Design the rigid centre of a small robot's driven wheel. Positions are from the wheel's mid-plane.
- It slides on a 9.525 mm hexagonal shaft and fills 25.4 mm of it, 12.7 mm to each side, between a gear's hub and a 12.7 mm washer.
- A TPU tread is moulded over it and bonded. The finished tread is 76.2 mm across and 23 mm wide, needs about 5 mm of depth at its crown, and must hold on at both edges.
- Another gear turns 13.25 mm inboard of the mid-plane, at radii above 24 mm.
- The tyre may be pushed up with 223 N, and the shaft brings 1.2 N m.
- It is knocked about on hard floors indoors.
- We need 4,000 a year.

The core must take knocks and bond to TPU, so it is moulded in polycarbonate. The rim is 65.6 mm across, which leaves 5.3 mm of tread at the crown. It is 21 mm wide, so the tread wraps 1 mm over each edge and holds by shape as well as by bond.

The mould parts on the rim's crown, where the tread hides both the seam and the gate. From there the rim has 1 degree of draft each way.

A 3 mm web joins rim and hub, with 1.5 mm fillets at the rim and on the hub's outboard side. A solid 22.6 mm hub would be far thicker than the web and would sink, so it is cored from the inboard side. That leaves a sleeve round the hexagon, six 1.6 mm ribs and a 2.4 mm end wall. The hub fills the full 25.4 mm of shaft. Two bosses with 4 mm holes stand on the outboard side.

CAD program (CadQuery, mm):

```python
"""Wheel core."""

import math
import cadquery as cq

GRID = 12.7
HEX_BORE = 9.6
DRAFT = 1
WHEEL_L = 2 * GRID
RIM_D, RIM_IN, RIM_W, WHEEL_WEB = 65.6, 58.6, 21, 3
WHEEL_HUB_D, WHEEL_BOSS_D, WHEEL_BOSS_HOLE, WHEEL_BOSS_H, WHEEL_BOSS_PCD = 22.6, 8, 4, 9.5, 31.75
WHEEL_SLEEVE_D, WHEEL_POCKET_D, WHEEL_HUB_WALL, WHEEL_RIB = 14.6, 19, 2.4, 1.6
WHEEL_FILLET = WHEEL_WEB / 2  # where the web meets rim and hub


def slope(degrees):
    return math.tan(math.radians(degrees))


def over_corners(across_flats):
    return across_flats / math.cos(math.radians(30))


def turned(*points):
    """A round piece about z, from the (radius, z) points of its half section."""
    return cq.Workplane("XZ").polyline(points).close().revolve(360, (0, 0, 0), (0, 1, 0))


def hex_lead_in(z):
    """The countersink at the upper mouth of a moulded hex bore."""
    r = HEX_BORE / 2
    return turned((0, z), (r + 0.4, z), (r - 0.4, z - 0.8), (0, z - 0.8))


def rim_points(way):
    """One side of the rim's section, from its crown round to the web."""
    lean = RIM_W / 2 * slope(DRAFT)
    return [(RIM_D / 2 - lean, way * RIM_W / 2), (RIM_IN / 2, way * RIM_W / 2), (RIM_IN / 2 - lean, way * WHEEL_WEB / 2)]


end, web = WHEEL_L / 2, WHEEL_WEB / 2
lean = end * slope(DRAFT)
core = (
    turned((0, end), (WHEEL_HUB_D / 2, end), (WHEEL_HUB_D / 2 + lean, web), *rim_points(1)[::-1], (RIM_D / 2, 0), *rim_points(-1),
           (WHEEL_SLEEVE_D / 2, -web), (WHEEL_SLEEVE_D / 2 - lean, -end), (0, -end))
    .edges("%CIRCLE")
    .filter(lambda e: math.isclose(abs(e.Center().z), web, abs_tol=1e-4) and e.radius() > WHEEL_HUB_D / 2)
    .fillet(WHEEL_FILLET)
)

boss_centres = [(0, WHEEL_BOSS_PCD / 2), (0, -WHEEL_BOSS_PCD / 2)]
boss_section = (
    cq.Sketch()
    .push(boss_centres)
    .circle(WHEEL_BOSS_D / 2)
    .reset()
    .rect(WHEEL_BOSS_D / 2, WHEEL_BOSS_PCD)
    .clean()
)
core = core.union(cq.Workplane("XY").placeSketch(boss_section).extrude(WHEEL_BOSS_H, taper=DRAFT))

# the hub is cored from behind
pocket_section = cq.Sketch().circle(WHEEL_POCKET_D / 2).circle(WHEEL_SLEEVE_D / 2, mode="s")
for angle in (0, 60, 120):
    pocket_section = pocket_section.rect(WHEEL_HUB_D, WHEEL_RIB, angle, mode="s")
core = core.cut(
    cq.Workplane("XY", origin=(0, 0, -web))
    .placeSketch(pocket_section)
    .extrude(web + end - WHEEL_HUB_WALL, taper=DRAFT)
)

hex_bore = (
    cq.Workplane("XY")
    .polygon(6, over_corners(HEX_BORE))
    .workplane(offset=end)
    .polygon(6, over_corners(HEX_BORE + 2 * end * slope(DRAFT / 2)))
    .loft(ruled=True)
)
boss_holes = (
    cq.Workplane("XY")
    .pushPoints(boss_centres)
    .circle(WHEEL_BOSS_HOLE / 2)
    .extrude(end, taper=-DRAFT / 2)
)
for tool in (hex_bore, boss_holes, hex_lead_in(end)):
    core = core.cut(tool).cut(tool.mirror("XY"))

result = core
```
